Telescopic covers over a machine's slideways consist of nested stainless steel boxes, kept evenly spaced by crossed links under their roofs. This part gives the links their pivot on a box. The pivot axis is upright, 6.5 mm in from the box's end edge. An M4 shoulder screw comes from below, with a thread 5.5 mm long and a 5.45 mm shoulder that must seat on the part. Most boxes have a tongue at that edge, 20 mm wide and 1.5 mm thick, which reaches down to the seat's level. Two boxes per machine have none, but their roof lies 6 mm above the seat. When the cover closes, the next box's tongue comes to 15 mm from the edge. The links drag boxes of about 3 kg along plastic glides, in oil and grit. With ten to a machine, 400 are used a year.

One block has to suit both kinds of box. It is 6 mm high, so that it fills the space under a plain roof, and its side is flat, so that it also lies against a tongue. Either way it is welded on, and stainless steel matches the boxes and resists the oil and grit.

It is sawn from flat bar, 16 × 10 × 6 mm, and tapped. The 10 mm depth puts the thread in the middle, 5 mm from the tongue's inner face, which is where the pivot axis has to be. The block then ends 11.5 mm from the box's edge, and 3.5 mm remain to the next tongue when the cover is shut. Round the screw's shoulder there are 2.3 mm of seat at the narrowest place.

The M4 thread goes right through, which leaves no blind end to tap. The screw's 5.5 mm stop half a millimetre below the top, so it can't push against a roof.

The model, in build123d:

```python
"""Cover pivot block."""

from functools import cache
from build123d import *

CUT = Mode.SUBTRACT


def about(middle, size):
    return middle - size / 2, middle + size / 2


def mid(span):
    return sum(span) / 2


COVER_T = 1.5
COVER_LOW = 87
LINK_TOP = 81
LINK_PIVOT = 6.5
PIVOT_BLOCK = COVER_LOW - LINK_TOP
PITCH = {3: 0.5, 4: 0.7, 5: 0.8, 6: 1, 8: 1.25, 10: 1.5, 12: 1.75, 16: 2}
CORE = {3: 2.5, 4: 3.3, 5: 4.2, 6: 5, 8: 6.8, 10: 8.5, 12: 10.2, 16: 14}


def block(x, y, z, mode=Mode.ADD):
    with Locations((mid(x), mid(y), mid(z))):
        Box(abs(x[1] - x[0]), abs(y[1] - y[0]), abs(z[1] - z[0]), mode=mode)


def turned(start, *steps, mode=Mode.ADD):
    """Revolved about Z from start. A step is (diameter, to), a cone (first diameter, last diameter, to)."""
    outline, z = [(0, start)], start
    for *d, to in steps:
        outline += [(d[0] / 2, z), (d[-1] / 2, to)]
        z = to
    with BuildSketch(Plane.XZ) as shape:
        Polygon(*dict.fromkeys(outline + [(0, z)]), align=None)
    revolve(shape.sketch, Axis.Z, mode=mode)


@cache
def drill_hole(*steps):
    """A step is (diameter, depth); the last ends in the drill's point."""
    last, deepest = steps[-1]
    with BuildPart() as hole:
        turned(0, *[(d, -depth) for d, depth in steps], (last, 0, -deepest - 0.3 * last))
    return hole.part


def drill(places, *steps):
    """Holes from these places inward."""
    add(at_each(places, drill_hole(*steps)), mode=CUT)


def threaded(places, d, depth):
    drill(places, (d, depth), (CORE[d], depth + 2.5 * PITCH[d]))


def at_each(places, piece):
    return [place * piece for place in places]


height = PIVOT_BLOCK

with BuildPart() as part:
    block(about(0, 16), about(0, 2 * (LINK_PIVOT - COVER_T)), (0, height))
    threaded([Rot(X=180)], 4, 8)

result = part.part
```
